An axial fan draws air out through the rear wall of a machine cabinet. A ring round the blades has to keep the air from slipping back past their tips.

Measured from the fan's axis and the wall's outer face:
- The impeller is 300 mm in diameter. Its blades reach from 15 mm inside the face to 41 mm outside it.
- The wall is 1.5 mm mild steel with a 313.6 mm hole on the axis. It is powder coated after everything permanent is on it.
- The wire guard's feet start at a radius of 164 mm on the wall, and its face is 66 mm out.
- The blades must never touch, even if the motor sits a few millimetres off centre.
- Load: air pressure only. Dusty workshop, 15 to 35 °C.
- 400 a year.

With only air pressure to bear, the ring can be thin. I roll it from a strip of 1.2 mm DC01, close it with one welded seam, and weld it to the wall so that both are coated together. A drawn inlet with a rounded lip would guide the air better, but it needs a press tool, which 400 a year doesn't repay.

The bore is 313.6 mm, the same as the wall's hole, so the air meets no step. That leaves (313.6 - 300) / 2 = 6.8 mm round the blades, enough for a motor that sits off centre. Outside, the ring measures 316 mm and clears the guard's feet by 6 mm.

It stands 32 mm out from the wall. The last 9 mm of the blades run free beyond it. The strip is about 989 mm long along its middle line, with no holes or flanges.

CAD program (build123d, mm):

```python
"""Fan ring."""

from build123d import *

SKIN = 1.2
FAN_RING_R = 158
FAN_RING_L = 32
CUT = Mode.SUBTRACT


def boss(d, span, at=((0, 0),), on=Plane.XY, mode=Mode.ADD):
    with BuildSketch(on.offset(span[0])) as sketch:
        with Locations(*at):
            Circle(d / 2)
    extrude(sketch.sketch, span[1] - span[0], dir=on.z_dir, mode=mode)


def bore(d, span, at=((0, 0),), on=Plane.XY):
    boss(d, span, at, on, CUT)


with BuildPart() as piece:
    boss(2 * FAN_RING_R, (0, FAN_RING_L))
    bore(2 * (FAN_RING_R - SKIN), (0, FAN_RING_L))

result = piece.part
```
